A toy drone needs a roof over its electronics, through which a finger can work a switch. Measure from the drone's middle at floor level, tail toward +x. The roof stands on a deck at height 18.6 mm where |x| is below 20.7; beyond that it meets light bands at height 17.2, whose outside has a radius of 14.3 about (±24.1, 0). Screws of 1.4 mm rise through cups in the deck, floors at 32.3, at (-25.3, ±6.3) and (25.8, ±7.4), and reach height 36.3. The switch's plunger tops out at 35.3 over (7.2, 0) and travels 0.15 mm. A foam block, 5 x 4 mm, needs a seat at height 36.9 over (-9.3, 6.6). A battery 19.3 mm wide, its top at height 29.1, leaves through the tail, and its cap takes over at x = 33.9. A hand may lean on top with 50 N. The yearly need is 200,000, from moulds without slides.

Mass counts in anything that flies, so this is an ABS shell of 0.9 mm, moulded in one piece. It narrows toward the roof and opens downward, the battery's mouth included, so the mould needs no slides.

The key is cut from the roof itself by a 0.5 mm slot, which saves a separate button. It hangs on a neck about 3 mm wide, and the roof round its root is thinned to 0.6 mm so that it bends there. A post under it ends 0.3 mm above the plunger, so the switch isn't held down at rest. A ring 0.12 mm high lets the finger find the key.

Four short bosses stand in the deck's cups and share the hand's load with the rim. They are cored almost to the roof, which gives the screws 4 mm of thread. The key's slot is the weak place under 50 N, to be tested. Six slots in the roof serve as vents.

CAD program (CadQuery, mm):

```python
"""Canopy."""

import math
import cadquery as cq

WALL = 1.0
SKIN = 0.9
DRAFT = 0.6  # on hidden walls, ribs and pins
PLAY = 0.1  # a side, between mouldings that locate each other
Z_DECK = 18.6  # deck to canopy
Z_RIM = 17.2  # canopy to the end diffusers
BODY_R, BODY_END = 14.3, 38.4
Z_ROOF = 38
CANOPY_ROWS = ((Z_RIM, BODY_R, BODY_END, BODY_END), (22.5, 14.2, 38.2, 38.25), (27, 14.0, 37.8, 38.0), (30.5, 13.7, 36.9, 37.6),
               (33, 13.1, 35.5, 36.9), (34.8, 12.2, 33.6, 35.6), (36.4, 10.7, 31.3, 33.4), (Z_ROOF, 8.9, 28.8, 30.4))
TAIL_CUT = 33.2
SADDLE_X = 20.7  # canopy and belly dip between the arms' roots
VENT_X, VENT_Y, VENT_PITCH, VENT_SIZE, Z_VENT = 8, 10.2, 5.3, (3.8, 1.5), 34.4
KEY_X0, KEY_SHOULDER, KEY_X1, KEY_HALF, KEY_NECK, KEY_SLOT = 5.5, 11, 12.1, 3.4, 1.8, 0.5
KEY_RING_X, KEY_RING = 8.1, (3.4, 2.6, 0.12)  # outside, inside and height
KEY_POST_X = 7.2
KEY_POST_D = 1.4
KEY_GAP = 0.3
KEY_LEAF, KEY_LEAF_X1, KEY_LEAF_HALF = 0.6, 16, 5  # the roof is thinned round the key's root
NOSE_SCREW, TAIL_SCREW, ROOF_BOSS_D, CUP_DEPTH = (-25.3, 6.3), (25.8, 7.4), 2.7, 0.6  # short bosses under the roof stand in cups on the deck
CANOPY_SCREWS = [(x, way * y) for x, y in (NOSE_SCREW, TAIL_SCREW) for way in (1, -1)]
PILOT_D = 1.1
CELL = (42, 16, 7.5)
SWELL = 0.9
Z_PACK = Z_DECK + PLAY
Z_PACK_SEAM = Z_PACK + 1.1
Z_PACK_ROOM = Z_PACK_SEAM + CELL[2] + SWELL
Z_PACK_TOP = Z_PACK_ROOM + SKIN
BAY_HALF = 9.95
Z_BAY = Z_PACK_TOP + 2 * PLAY
FLARE = (1.2, 0.4)
BOARD_T = 0.8
Z_BOARD = 32.9
Z_PARTS = Z_BOARD + BOARD_T
Z_CUP = Z_BOARD - CUP_DEPTH
BAROMETER_AT = (-9.3, 6.6)
FOAM = (5, 4, 3)
Z_FOAM = Z_PARTS + 0.2
SWITCH = (3, 2.5, 1.2)
PLUNGER_H = 0.4


def tan(degrees):
    return math.tan(math.radians(degrees))


def polar(r, degrees):
    return r * math.cos(math.radians(degrees)), r * math.sin(math.radians(degrees))


def level(z):
    return cq.Workplane("XY", origin=(0, 0, z))


def block(x0, x1, half, z0, z1):
    """A box that is centred on y = 0."""
    return cq.Workplane("XY", origin=(x0, 0, z0)).box(x1 - x0, 2 * half, z1 - z0, centered=(False, True, False))


def cone(x, y, z, r0, r1, height, way):
    return cq.Workplane(obj=cq.Solid.makeCone(r0, r1, height, cq.Vector(x, y, z), cq.Vector(0, 0, way)))


def post(x, y, d, z0, z1):
    """A round post or core pin, d across at its free end z1 and thicker toward its root z0."""
    height = abs(z1 - z0)
    return cone(x, y, z0, d / 2 + height * tan(DRAFT), d / 2, height, math.copysign(1, z1 - z0))


def pilot(x, y, mouth, end):
    """The cored hole for a self-tapping screw, with its lead-in."""
    lead_in = cone(x, y, mouth, PILOT_D / 2 + 0.25, PILOT_D / 2 - 0.05, 0.4, math.copysign(1, end - mouth))
    return post(x, y, PILOT_D - abs(end - mouth) * tan(DRAFT), mouth, end).union(lead_in)


def tapered(place, length, width, height, draft):
    """A rectangular prism with sharp corners that narrows upward by the draft."""
    less = 2 * height * tan(draft)
    return (
        cq.Workplane("XY", origin=place)
        .rect(length, width)
        .workplane(offset=height)
        .rect(length - less, width - less)
        .loft(ruled=True)
    )


def stretch(rows, k, i):
    """How much wider than its wall a sloping side is, measured square to the loft."""
    a, b = rows[max(k - 1, 0)], rows[min(k + 1, len(rows) - 1)]
    return math.hypot(1, (b[i] - a[i]) / (b[0] - a[0]))


def eased(rows, count):
    """Rows at even steps along smooth curves through the given ones."""
    steps = [math.dist(a, b) for a, b in zip(rows, rows[1:])]
    rates = [[(v - u) / step for u, v in zip(a, b)] for a, b, step in zip(rows, rows[1:], steps)]
    slopes = [rates[0], *([2 * p * q / (p + q) for p, q in zip(a, b)] for a, b in zip(rates, rates[1:])), rates[-1]]
    out = []
    for i in range(count):
        s, k = i * sum(steps) / (count - 1), 0
        while k < len(steps) - 1 and s > steps[k]:
            s, k = s - steps[k], k + 1
        t, h = s / steps[k], steps[k]
        out.append([(1 + 2 * t) * (1 - t) ** 2 * a + t * (1 - t) ** 2 * h * p + t * t * (3 - 2 * t) * b + t * t * (t - 1) * h * q
                    for a, b, p, q in zip(rows[k], rows[k + 1], slopes[k], slopes[k + 1])])
    return out


def capsule(wall=0.0):
    """The canopy's skin, or with a wall the room inside it."""
    rows = eased(CANOPY_ROWS, 16)
    rows = [(z, *(size - wall * stretch(rows, k, i + 1) for i, size in enumerate(sizes))) for k, (z, *sizes) in enumerate(rows)]
    if wall:
        rows = [[2 * a - b for a, b in zip(*rows[:2])], *rows]
    wires = []
    for z, half, nose, tail in rows:
        ends = []
        for way, tip in ((-1, nose), (1, tail)):
            points = [cq.Vector(way * (tip - half + x), way * y, z) for x, y in (polar(half, angle) for angle in range(-90, 91, 30))]
            tangents = [cq.Vector(step * half * math.pi / 6, 0, 0) for step in (way, -way)]
            ends.append(cq.Edge.makeSpline(points, tangents=tangents, parameters=[float(k) for k in range(len(points))], scale=False))
        wires.append(cq.Wire.assembleEdges([
            ends[0],
            cq.Edge.makeLine(ends[0].endPoint(), ends[1].startPoint()),
            ends[1],
            cq.Edge.makeLine(ends[1].endPoint(), ends[0].startPoint()),
        ]))
    skin = cq.Workplane(obj=cq.Solid.makeLoft(wires))
    return skin.cut(block(-2 * BODY_END, 2 * BODY_END, 2 * BODY_R, Z_ROOF - wall, Z_ROOF + 5)) if wall else skin


def tail_mouth():
    """The way through the canopy's tail for the battery."""
    return tapered((TAIL_CUT, 0, Z_RIM - 1), 16, 2 * BAY_HALF + 0.1, Z_BAY + FLARE[1] + 1 - Z_RIM, DRAFT)


def saddle(z, way, r, lean):
    """The dip in a rim in which the arms' roots lie: it ends at z, and is open toward way."""
    points = [(side * (SADDLE_X - lean), z) for side in (-way, way)] + [(side * SADDLE_X, z + way * 3) for side in (way, -way)]
    return (
        cq.Workplane("XZ")
        .polyline(points)
        .close()
        .extrude(BODY_R + 1, both=True)
        .edges("|Y and <Z" if way > 0 else "|Y and >Z")
        .fillet(r)
    )


def canopy_saddle():
    return saddle(Z_DECK, -1, 0.9, 0.3)


def vents():
    places = [(VENT_X + k * VENT_PITCH, way * VENT_Y, Z_VENT) for k in (-1, 0, 1) for way in (1, -1)]
    return [tapered(place, *VENT_SIZE, 5, -1) for place in places]


ceiling = Z_ROOF - SKIN
canopy = capsule().cut(capsule(SKIN)).cut(canopy_saddle())

boss_room = capsule(WALL / 2)
for x, y in CANOPY_SCREWS:  # short bosses, cored up to the roof and clear of the flanks
    canopy = canopy.union(post(x, y, ROOF_BOSS_D, Z_ROOF, Z_CUP).intersect(boss_room))
    canopy = canopy.cut(pilot(x, y, Z_CUP, ceiling - PLAY))

tail_plane = cq.Plane(origin=(TAIL_CUT, 0, Z_DECK), xDir=(0, 1, 0), normal=(1, 0, tan(DRAFT)))
canopy = canopy.cut(cq.Workplane(tail_plane).rect(100, 100).extrude(50))
for opening in [tail_mouth(), *vents()]:
    canopy = canopy.cut(opening)

side = [(KEY_X1, KEY_NECK), (KEY_SHOULDER, KEY_NECK), (KEY_SHOULDER, KEY_HALF), (KEY_X0, KEY_HALF)]
slot = cq.Wire.makePolygon([cq.Vector(x, y, ceiling - 1) for x, y in side + [(x, -y) for x, y in side[::-1]]])
canopy = canopy.cut(level(ceiling - 1).add(slot.offset2D(KEY_SLOT / 2)).toPending().extrude(3))
canopy = canopy.cut(block(KEY_POST_X + 1, KEY_LEAF_X1, KEY_LEAF_HALF, ceiling - 1, Z_ROOF - KEY_LEAF))  # the key bends here
canopy = canopy.union(post(KEY_POST_X, 0, KEY_POST_D, ceiling, Z_PARTS + SWITCH[2] + PLUNGER_H + KEY_GAP))

# a ring by which the finger finds the key
canopy = canopy.union(
    level(Z_ROOF).center(KEY_RING_X, 0).circle(KEY_RING[0] / 2).circle(KEY_RING[1] / 2).extrude(KEY_RING[2])
)

# a flat seat for the barometer's foam
canopy = canopy.union(
    level(Z_FOAM + FOAM[2]).center(*BAROMETER_AT).rect(FOAM[0], FOAM[1]).extrude(ceiling + 0.1 - Z_FOAM - FOAM[2])
)

result = canopy
```
